An electric cylinder's belt housing has a service opening behind the motor pulley. The customer opens it to fit the servo and set the belt, then closes it again.
- Opening: 62.15 x 52 mm, in a flat rim 75.65 x 63.5 mm with 1.5 mm corners.
- Four M3 threads in the rim, 4.25 mm in from each edge, 8 mm deep. The screws are M3 x 10 with flat 90 degree heads, 6.72 mm across, and must not stand out.
- A rubber gasket, 0.5 mm thick, lies on the rim and is to be squeezed by 0.1 mm.
- 7.6 mm of room above the gasket, up to the cylinder's mounting face.
- One short side is not free: there the rim runs on level into the cylinder's end cover, whose middle, 27 mm wide, rises to the mounting face 0.25 mm from the rim's edge. A tongue of the end cover, 38.8 mm wide, forms the middle of the rim on this side, so the seam between the two pieces runs under the gasket and into the housing.
- Dust and splashing water stay out (IP54). No other load.

A flat cover with four holes needs no more than sheet. I cut it by laser from 5052-H32 aluminium to the rim's outline, 75.65 x 63.5 mm, so no ledge is left to hold water on the three free sides, and then countersink the holes. On the fourth side water can stand on the end cover, against the edge of lid and gasket and over the seam, which starts 0.25 mm outside the lid. The gasket cannot stop water that enters the seam there, so sealing compound must go into it when the end cover is fitted, and the test for IP54 must wet that side too.

The screw heads and the gasket settle the thickness. The countersink is 6.9 mm wide over a 3.4 mm hole, so it goes 1.75 mm deep. A 2 mm sheet would leave 0.25 mm under the head; 3 mm leaves 1.25 mm. The thicker sheet also bends less between screws that are up to 67 mm apart, which helps to keep the gasket pressed in the middle of the long sides. Whether four screws seal well enough for IP54 is to be tested.

At 3 mm the lid stays 4.6 mm below the mounting face.

CAD program (OpenSCAD, mm):

```openscad
// Closing lid. x = 0 is the cylinder's axis, 32 mm outside the lid's edge at the end cover; z = 0 lies on the gasket, and the screw heads sink into the face at z = 3.

$fn = 96;
eps = 0.01;

SIDE = 63.5;
HOUSING_H = 139.4;
HOUSING_END_R = 1.5;
HOUSING_END = HOUSING_H - SIDE / 2;
STEP_AT = 32;
CLOSING_T = 3;
LID_SCREW_IN = 4.25;
LID_HOLE = 3.4;
LID_SINK = 6.9;
LID_SCREWS = [for (x = [STEP_AT + LID_SCREW_IN, HOUSING_END - LID_SCREW_IN], j = [-1, 1]) [x, j * (SIDE / 2 - LID_SCREW_IN)]];

module closing_outline() {
    translate([(STEP_AT + HOUSING_END) / 2, 0])
        offset(r = HOUSING_END_R)
            square([HOUSING_END - STEP_AT - 2 * HOUSING_END_R, SIDE - 2 * HOUSING_END_R], center = true);
}

// 90 degree countersink, with its rim at z = CLOSING_T
module lid_screw_hole() {
    rotate_extrude()
        polygon([
            [0, -eps],
            [LID_HOLE / 2, -eps],
            [LID_HOLE / 2, CLOSING_T - (LID_SINK - LID_HOLE) / 2],
            [LID_SINK / 2 + eps, CLOSING_T + eps],
            [0, CLOSING_T + eps]
        ]);
}

difference() {
    linear_extrude(CLOSING_T)
        closing_outline();
    for (p = LID_SCREWS)
        translate(p)
            lid_screw_hole();
}
```
